This link of a 6 kg robot runs from a 124 mm flange to the wrist's tilting axis, 456 mm ahead. Taking the flange's centre as datum, its face has a 74 mm spigot 3 mm high, M5 threads in four pairs (right, left, above, below) 14 mm apart and 53 mm off the axis, and a 4 mm dowel below right at that radius. At the tilting axis a gear unit enters from the right: its 82 mm flange lies 42 to 52 mm left of centre, with eight M4 threads on 72 mm and a 64 mm body beyond. A 40 mm square motor, 101 mm long, lies across the link 135 mm behind that axis, from 60 mm left, and drives the unit by a belt on the left. Its 5 mm plate slides on four M4 screws, 28 mm apart along the link and 62 mm in height. Four more, 108 × 68 mm apart and centred 115 mm behind the axis, hold a guard over the belt, and eight round the pocket's rim hold its cover. On the right four M4 screws, 52 × 68 mm apart and centred 152 mm behind the axis, and a fifth for a tube clip hold a lid over the motor's plugs. On top stand two M8 air fittings, 258 mm ahead of the flange, 14 mm left and 8 mm right of centre. Two leads pass on to the wrist by way of the belt's pocket. The tilting axis stands at zero when a 4 mm gauge plate drops into a notch in the wrist and one in this link, 52 mm straight ahead of the axis and 40 to 48 mm left of centre. Fifteen millimetres of leads come through the root, hands must reach the motor's plugs, and the wrist's tail sweeps 66 mm round its axis; 310 Nm bends the root in an emergency stop, among coolant; 200 links are made a year.

A hollow, tapering link with a side pocket is a casting; at 200 a year that means sand, and A356 keeps it light. Two cores form the inside, each held where it leaves: one at the root and the hatch opening, the other, for the belt's pocket and the gear unit's bore, on both sides of the cheek.

From the root it narrows to a tube 92 mm across with a 7 mm wall. There even the full 310 Nm gives 310,000 / 36,900 ≈ 8 MPa, so the wall follows from casting. Toward the wrist it widens to take the motor crosswise, and it stops 84 mm short of the tilting axis, clear of the wrist's tail.

A 32 mm thick cheek on the left holds the gear unit in an 82 mm seat, with an 8 mm wall behind its flange for the screws. On the right an 81 × 52 mm opening reaches the plugs. Four flutes along the root make room for the screw heads and a long key.

The part in FreeCAD (millimetres):

```python
"""Forearm. The origin lies on the link's axis, 194 behind the flange's face; x points right, y ahead to the wrist and z up."""

import math
import FreeCAD as App
import Part
from FreeCAD import Vector

FOREARM_L = 650
STOCK = 3
LEAD = 1
SHEET = 2
GASKET_GAP = 0.8
PITCH = {3: 0.5, 4: 0.7, 5: 0.8, 6: 1, 8: 1.25, 10: 1.5, 12: 1.75, 16: 2}
CORE = {3: 2.5, 4: 3.3, 5: 4.2, 6: 5, 8: 6.8, 10: 8.5, 12: 10.2}
CLEAR = {3: 3.4, 4: 4.5, 5: 5.5, 6: 6.6, 8: 9, 10: 11, 16: 18}
NOTCH_W, NOTCH_DEPTH, NOTCH_L = 4, 3, 8  # zero notches
MOTOR_5_SIDE = 40
# strain wave 17, hollow
REDUCER_5_FLANGE_D, REDUCER_5_BODY_D, REDUCER_5_LENGTH = 82, 64, 30
REDUCER_5_FLANGE_AT, REDUCER_5_FLANGE_T = 6, 10
REDUCER_5_CASE_N, REDUCER_5_CASE_PCD = 8, 72
NOSE_R = 62
SMALL_TEETH = 20
LARGE_TEETH = 32
BELT_PITCH = 5
BELT_5_L = 400
MOTOR_PLATE_T = 5
MOTOR_PLATE_HOLES = (62, 28)
FLANGE_4_PILOT_D = 74
FLANGE_4_PILOT_H = 3
ROOT_Y, ROOT_GRIP, ROOT_R, ROOT_PAIR, FLUTE_FLOOR, FLUTE_W, FLUTE_R, FLUTE_END = 194, 10, 53, 14, 48, 30, 4.5, 345
FOREARM_ROWS = [(ROOT_Y - 2 * STOCK, -NOSE_R, NOSE_R, -NOSE_R, NOSE_R, 2, 0), (224, -NOSE_R, NOSE_R, -NOSE_R, NOSE_R, 2, 0), (265, -56, 56, -56, 56, 2, 0), (315, -48, 48, -48, 48, 2, 0),
                (375, -46, 46, -46, 46, 2, 0), (430, -45, 54, -48, 48, 3, 0), (475, -45, 60, -50, 50, 4, 0), (510, -45, 60, -50, 50, 4, 0), (566, -45, 60, -50, 50, 4, 0)]
FOREARM_ROOM = [(140, -29, 29, -29, 29, 2, 0), (185, -29, 29, -29, 29, 2, 0), (208, -29, 29, -29, 29, 2, 0), (245, -41, 41, -41, 41, 2, 0), (315, -41, 41, -41, 41, 2, 0), (375, -39, 39, -39, 39, 2, 0),
                (430, -36, 45, -41, 41, 3, 0), (475, -35, 48, -43, 43, 4, 0), (510, -35, 48, -43, 43, 4, 0), (559, -35, 48, -43, 43, 4, 0)]
CHEEK_R, CHEEK_Y0, CHEEK_X0, CHEEK_X1, POCKET_R, SEAT_5_X, OUTPUT_5_X = 52, 457, -72, -40, 43, -60, -36
SIDE_COVER_GRIP = 6
SIDE_SCREW_R = 48
HATCH, HATCH_WINDOW, HATCH_X = (442, 554, -41, 41, 30), (460, 541, -26, 26, 12), 48
CABLE_WINDOW = (440, 472, -14, 14, 10)
AIR_Y, AIR_X, AIR_Z = 452, (-14, 8), 53
BELT_GUARD_LEGS = (108, 68, 535)
CLIP_5_Y = 547.5
CLIP_GRIP = 3
UP, RIGHT, LEFT, FRONT = Vector(0, 0, 1), Vector(1, 0, 0), Vector(-1, 0, 0), Vector(0, 1, 0)
XY = App.Placement()
YZ = App.Placement(Vector(), App.Rotation(Vector(1, 1, 1), 120))  # profiles lie along y and z, heights along x


def polar(r, degrees):
    return r * math.cos(math.radians(degrees)), r * math.sin(math.radians(degrees))


def circle(count, pcd, start=0):
    return [polar(pcd / 2, start + 360 * k / count) for k in range(count)]


def grid(w, h, u=0, v=0):
    return [(u + a * w / 2, v + b * h / 2) for a, b in ((-1, -1), (1, -1), (1, 1), (-1, 1))]


def across(x, points):
    """Spots (y, z) at x."""
    return [Vector(x, y, z) for y, z in points]


def rect(u0, u1, v0, v1, r):
    """A rectangle with round corners."""
    d = r * (1 - math.sqrt(0.5))
    curves = [
        Part.LineSegment(Vector(u0 + r, v0, 0), Vector(u1 - r, v0, 0)),
        Part.Arc(Vector(u1 - r, v0, 0), Vector(u1 - d, v0 + d, 0), Vector(u1, v0 + r, 0)),
        Part.LineSegment(Vector(u1, v0 + r, 0), Vector(u1, v1 - r, 0)),
        Part.Arc(Vector(u1, v1 - r, 0), Vector(u1 - d, v1 - d, 0), Vector(u1 - r, v1, 0)),
        Part.LineSegment(Vector(u1 - r, v1, 0), Vector(u0 + r, v1, 0)),
        Part.Arc(Vector(u0 + r, v1, 0), Vector(u0 + d, v1 - d, 0), Vector(u0, v1 - r, 0)),
        Part.LineSegment(Vector(u0, v1 - r, 0), Vector(u0, v0 + r, 0)),
        Part.Arc(Vector(u0, v0 + r, 0), Vector(u0 + d, v0 + d, 0), Vector(u0 + r, v0, 0)),
    ]
    return Part.Wire([c.toShape() for c in curves])


def oblong(w, h, r, u=0, v=0):
    return rect(u - w / 2, u + w / 2, v - h / 2, v + h / 2, r)


def stadium(u0, u1, r):
    curves = [
        Part.LineSegment(Vector(u0, -r, 0), Vector(u1, -r, 0)),
        Part.Arc(Vector(u1, -r, 0), Vector(u1 + r, 0, 0), Vector(u1, r, 0)),
        Part.LineSegment(Vector(u1, r, 0), Vector(u0, r, 0)),
        Part.Arc(Vector(u0, r, 0), Vector(u0 - r, 0, 0), Vector(u0, -r, 0)),
    ]
    return Part.Wire([c.toShape() for c in curves])


def pitch_r(teeth):
    return teeth * BELT_PITCH / (2 * math.pi)


def centres(belt_l):
    """The distance of the two pulleys for a belt of that length."""
    free = belt_l - math.pi * (pitch_r(LARGE_TEETH) + pitch_r(SMALL_TEETH))
    return (free + math.sqrt(free**2 - 8 * (pitch_r(LARGE_TEETH) - pitch_r(SMALL_TEETH)) ** 2)) / 4


MOTOR_5_Y = FOREARM_L - centres(BELT_5_L)
FLANGE_5_TOP = REDUCER_5_FLANGE_AT + REDUCER_5_FLANGE_T
CASE_5_HOLES = [(FOREARM_L + u, v) for u, v in circle(REDUCER_5_CASE_N, REDUCER_5_CASE_PCD, 180 / REDUCER_5_CASE_N)]
PLATE_SLOTS = grid(MOTOR_PLATE_HOLES[1], MOTOR_PLATE_HOLES[0], MOTOR_5_Y)
SIDE_HOLES = [(CHEEK_Y0 - SIDE_SCREW_R, 0), *[(y, z) for y in (CHEEK_Y0, (CHEEK_Y0 + FOREARM_L) / 2, FOREARM_L) for z in (-SIDE_SCREW_R, SIDE_SCREW_R)], (FOREARM_L + SIDE_SCREW_R, 0)]
ROOT_HOLES = [App.Rotation(FRONT, a).multVec(Vector(ROOT_R, ROOT_Y, side * ROOT_PAIR / 2)) for a in (0, 90, 180, 270) for side in (-1, 1)]

# Screws: spots on the tapped face, the way to the heads, size, grip and, for tapped holes, length
ROOT_SCREWS = (ROOT_HOLES, FRONT, 5, ROOT_GRIP)
CASE_5_SCREWS = (across(OUTPUT_5_X - FLANGE_5_TOP, CASE_5_HOLES), LEFT, 4, OUTPUT_5_X - FLANGE_5_TOP - SEAT_5_X)
PLATE_5_SCREWS = (across(SEAT_5_X, PLATE_SLOTS), LEFT, 4, MOTOR_PLATE_T, 12)
SIDE_COVER_SCREWS = (across(CHEEK_X0, SIDE_HOLES), LEFT, 4, SIDE_COVER_GRIP + GASKET_GAP, 14)
HATCH_SCREWS = (across(HATCH_X, grid(52, 68, 498)), RIGHT, 4, SHEET + GASKET_GAP, 10)
BELT_GUARD_SCREWS = (across(SEAT_5_X, grid(*BELT_GUARD_LEGS)), LEFT, 4, 4, 10)
CLIP_5_SCREW = ([Vector(HATCH_X, CLIP_5_Y, 0)], RIGHT, 4, SHEET + GASKET_GAP + CLIP_GRIP, 12)

ROOT_DOWEL = Vector(polar(ROOT_R, 45)[0], ROOT_Y, -polar(ROOT_R, 45)[1])
ROOT_DOWEL_D, ROOT_DOWEL_L = 4, 12


def prism(profile, a, b, place=YZ):
    """Extrudes a profile from height a to b."""
    solid = Part.Face(profile).extrude(Vector(0, 0, b - a))
    return solid.translated(Vector(0, 0, a)).transformed(place.toMatrix())


def rounds(spots, way, d, a, b):
    """Round holes from a to b along way."""
    return [Part.makeCylinder(d / 2, b - a, spot + way * a, way) for spot in spots]


def blend(part, pad, r):
    """Adds a pad and rounds the corners where it meets the casting."""
    whole = part.fuse(pad).removeSplitter()
    old = Part.makeCompound(part.Edges + pad.Edges)
    corners = []
    for e in whole.Edges:
        middle = Part.Vertex(e.valueAt((e.FirstParameter + e.LastParameter) / 2))
        if middle.distToShape(old)[0] > 0.01:
            corners.append(e)
    return whole.makeFillet(r, corners)


def seat(mouth, way, d, depth, lead=LEAD):
    """A bore with a lead-in at its mouth."""
    cone = Part.makeCone(d / 2 + lead, d / 2, lead, mouth, way)
    return cone.fuse(Part.makeCylinder(d / 2, depth - lead, mouth + way * lead, way))


def clear(spots, way, size, grip):
    return rounds(spots, way, CLEAR[size], -1, grip + 1)


def spline(points, first, last):
    """A cubic spline through points at even parameters, with the given derivatives at its ends."""
    factors, sums = [0], [first]
    for a, b in zip(points, points[2:]):
        f = 1 / (4 - factors[-1])
        sums.append(((b - a) * 3 - sums[-1]) * f)
        factors.append(f)
    slopes = [last]
    for f, s in zip(factors[::-1], sums[::-1]):
        slopes.append(s - slopes[-1] * f)
    slopes = slopes[::-1]
    after = [p + m * (1 / 3) for p, m in zip(points, slopes)]
    before = [p - m * (1 / 3) for p, m in zip(points, slopes)]
    count = len(points)
    poles = [points[0], after[0], *(after[i] * 2 - before[i + 1] for i in range(1, count - 1)), before[-1], points[-1]]
    curve = Part.BSplineCurve()
    curve.buildFromPolesMultsKnots(poles, [4] + [1] * (count - 2) + [4], [float(k) for k in range(count)], False, 3)
    return curve.toShape()


def section(y, x0, x1, z0, z1, n, mid, slope):
    """The outline across Y at y: x0 to x1 wide at height mid, counted to the left, z0 to z1 high. n: 2 an ellipse, 3 full, 6 nearly square. Both halves lean in from mid by slope, the draft."""
    x, half, edges = (x0 + x1) / 2, (x1 - x0) / 2, []
    for high in (z1 - mid, z0 - mid):
        lean = min(slope * abs(high), 0.6 * half)
        fine = []
        for k in range(401):
            t = k * math.pi / 400
            rise = abs(math.sin(t)) ** (2 / n) if 0 < k < 400 else 0
            wide = (half - lean * rise) * math.copysign(abs(math.cos(t)) ** (2 / n), math.cos(t))
            fine.append(Vector(-(x + wide), y, mid + high * rise))
        run = [0]
        for a, b in zip(fine, fine[1:]):
            run.append(run[-1] + (b - a).Length)
        points, i = [fine[0]], 0
        for k in range(1, 12):
            s = run[-1] * k / 12
            while run[i + 1] <= s:
                i += 1
            points.append(fine[i] + (fine[i + 1] - fine[i]) * ((s - run[i]) / (run[i + 1] - run[i])))
        points.append(fine[-1])
        ways = [Vector(lean, 0, way * high).normalize() * (run[-1] / 12) for way in (1, -1)]
        edges.append(spline(points, *ways))
    return Part.Wire(edges)


def rounded(s, depth):
    """Rows that close the end s over depth, as a barrel."""
    y, x0, x1, z0, z1, n, mid = s
    out = []
    for f in (0.12, 0.2, 0.3, 0.4, 0.5, 0.6, 0.7, 0.8, 0.87, 0.93, 0.97, 0.99, 1):
        out.append((y + depth * (1 - math.sqrt(1 - f * f)), x0, x1, mid + (z0 - mid) * f, mid + (z1 - mid) * f, n, mid))
    return out


def even(rows):
    """Rows at even steps, on curves that pass through the given ones and never overshoot them: a loft through uneven sections bulges."""
    steps = [math.hypot(b[0] - a[0], max(abs(v - u) for u, v in zip(a[1:5], b[1:5]))) for a, b in zip(rows, rows[1:])]
    rates = [[(v - u) / h for u, v in zip(a, b)] for a, b, h in zip(rows, rows[1:], steps)]
    slopes = [rates[0], *([2 * p * q / (p + q) if p * q > 0 else 0 for p, q in zip(a, b)] for a, b in zip(rates, rates[1:])), rates[-1]]
    out, count = [], min(max(round(sum(steps) / 15), 20), 40)
    for i in range(count):
        s, k = i * sum(steps) / (count - 1), 0
        while k < len(steps) - 1 and s > steps[k]:
            s, k = s - steps[k], k + 1
        t, h = s / steps[k], steps[k]
        out.append([(1 + 2 * t) * (1 - t) ** 2 * a + t * (1 - t) ** 2 * h * p + t * t * (3 - 2 * t) * b + t * t * (t - 1) * h * q
                    for a, b, p, q in zip(rows[k], rows[k + 1], slopes[k], slopes[k + 1])])
    return out


def body(rows, start=0, end=0, draft=1.5):
    """A smooth solid along Y through rows (y, x0, x1, z0, z1, n, mid), with x0 and x1 counted to the left.
    start, end: the depth over which that end is rounded; 0 cuts it square."""
    for way, depth in ((1, start), (-1, end)):
        if depth:
            first, *rest = rows[::way]
            rows = (rounded(first, way * depth) + rest)[::way]
    rows = even(rows)
    near = [(rows[max(k - 1, 0)], rows[min(k + 1, len(rows) - 1)]) for k in range(len(rows))]
    steep = [min(math.hypot(1, max(abs(b[1] - a[1]), abs(b[2] - a[2])) / (b[0] - a[0])), 4) for a, b in near]
    sections = [section(*r, math.tan(math.radians(draft)) * s) for r, s in zip(rows, steep)]
    return Part.makeLoft(sections, True, False, False, 8)


def flank(profile, x0, x1):
    """A pad from x0 to x1, with draft on both faces from the forearm's middle plane."""
    corners = [(x0, 0), (x0 + 1.5, -60), (x1 - 1.5, -60), (x1, 0), (x1 - 1.5, 60), (x0 + 1.5, 60), (x0, 0)]
    wedge = Part.Face(Part.makePolygon([Vector(x, -100, z) for x, z in corners])).extrude(Vector(0, 900, 0))
    return prism(profile, x0, x1).common(wedge)


def air_boss():
    """The pad under the air fittings, with 3 degrees of draft."""
    w, mid, z0, z1 = AIR_X[1] - AIR_X[0] + 20, sum(AIR_X) / 2, 38, AIR_Z + STOCK
    lean = (z1 - z0) * math.tan(math.radians(3))
    low = oblong(w, 20, 9, mid, AIR_Y).translated(Vector(0, 0, z0))
    high = oblong(w - 2 * lean, 20 - 2 * lean, 9 - lean, mid, AIR_Y).translated(Vector(0, 0, z1))
    return Part.makeLoft([low, high], True, True)


def forearm_skin():
    """The casting's outside, with its stock."""
    skin = body(FOREARM_ROWS, end=50)
    skin = blend(skin, flank(stadium(CHEEK_Y0, FOREARM_L, CHEEK_R), CHEEK_X0 - STOCK - 1, CHEEK_X1), 2)
    skin = blend(skin, flank(rect(*HATCH), 20, HATCH_X + STOCK + 1), 3)
    return blend(skin, air_boss(), 3)


def forearm_room():
    """The two cores with their prints: the link's, out of the root and the hatch, and that of the belt's pocket and the gear unit's bore."""
    bore = Part.Wire([Part.makeCircle(REDUCER_5_BODY_D / 2 - STOCK, Vector(FOREARM_L, 0, 0))])
    room = body(FOREARM_ROOM, start=20, end=43)
    for core in (
        flank(stadium(CHEEK_Y0, FOREARM_L, POCKET_R - STOCK), CHEEK_X0 - 25, SEAT_5_X - STOCK),
        flank(rect(*HATCH_WINDOW), 10, HATCH_X + 25),
        flank(bore, CHEEK_X0, CHEEK_X1 + 16),
    ):
        room = room.fuse(core)
    return room.removeSplitter()


def motor_5_window():
    return oblong(MOTOR_5_SIDE + 22, MOTOR_5_SIDE + 6, 6, MOTOR_5_Y - 7, 0)


def air_pad():
    return oblong(50, 26, 9, sum(AIR_X) / 2, AIR_Y)


def flute():
    return rect(ROOT_Y + ROOT_GRIP, FLUTE_END, -FLUTE_W / 2, FLUTE_W / 2, FLUTE_R)


p = forearm_skin().cut(forearm_room())

# root
p = p.cut(Part.makeCylinder(100, ROOT_Y - 150, Vector(0, 150, 0), FRONT))
p = p.cut(seat(Vector(0, ROOT_Y, 0), FRONT, FLANGE_4_PILOT_D, FLANGE_4_PILOT_H + 1, 0.5))
for angle in (0, 90, 180, 270):
    p = p.cut(prism(flute(), FLUTE_FLOOR, NOSE_R + 5).rotated(Vector(), FRONT, angle))
p = p.cut(clear(*ROOT_SCREWS))
# blind dowel hole; the drill goes 1 further than the reamer
reamed = ROOT_DOWEL_L / 2 + 0.5
p = p.cut(rounds([ROOT_DOWEL], FRONT, ROOT_DOWEL_D, 0, reamed))
p = p.cut(rounds([ROOT_DOWEL], FRONT, ROOT_DOWEL_D - 0.2, 0, reamed + 1))

# left side: belt pocket, reducer 5, motor 5
p = p.cut(prism(stadium(CHEEK_Y0, FOREARM_L, CHEEK_R + 2), CHEEK_X0 - 10, CHEEK_X0))
p = p.cut(prism(stadium(CHEEK_Y0, FOREARM_L, POCKET_R), CHEEK_X0, SEAT_5_X))
p = p.cut(Part.makeCylinder((REDUCER_5_BODY_D + 1) / 2, REDUCER_5_LENGTH, Vector(OUTPUT_5_X, FOREARM_L, 0), LEFT))
p = p.cut(clear(*CASE_5_SCREWS))
for window in (motor_5_window(), rect(*CABLE_WINDOW)):
    p = p.cut(prism(window, SEAT_5_X, -30))

# right side, from which the wrist goes in, and top
p = p.cut(seat(Vector(CHEEK_X1, FOREARM_L, 0), LEFT, REDUCER_5_FLANGE_D, FLANGE_5_TOP - (OUTPUT_5_X - CHEEK_X1), 2 * LEAD))
notch_y = FOREARM_L + CHEEK_R
p = p.cut(prism(stadium(notch_y - NOTCH_DEPTH + NOTCH_W / 2, notch_y + 6, NOTCH_W / 2), CHEEK_X1 - NOTCH_L, CHEEK_X1))
y0, y1, z0, z1, corner_r = HATCH
p = p.cut(prism(rect(y0 - 2, y1 + 2, z0 - 2, z1 + 2, corner_r + 2), HATCH_X, HATCH_X + 10))
p = p.cut(prism(air_pad(), AIR_Z, AIR_Z + 5, XY))
p = p.cut(rounds([Vector(x, AIR_Y, AIR_Z) for x in AIR_X], UP, 8, -20, 0))
for spots, way, size, grip, length in (PLATE_5_SCREWS, BELT_GUARD_SCREWS, SIDE_COVER_SCREWS, HATCH_SCREWS, CLIP_5_SCREW):
    thread = math.ceil(length - grip + 2 * PITCH[size])
    deep = math.ceil(thread + 2 * PITCH[size])
    p = p.cut(rounds(spots, way, size, -thread, 0))
    p = p.cut(rounds(spots, way, CORE[size], -deep, 0))

result = p.removeSplitter()
Part.show(result)
```
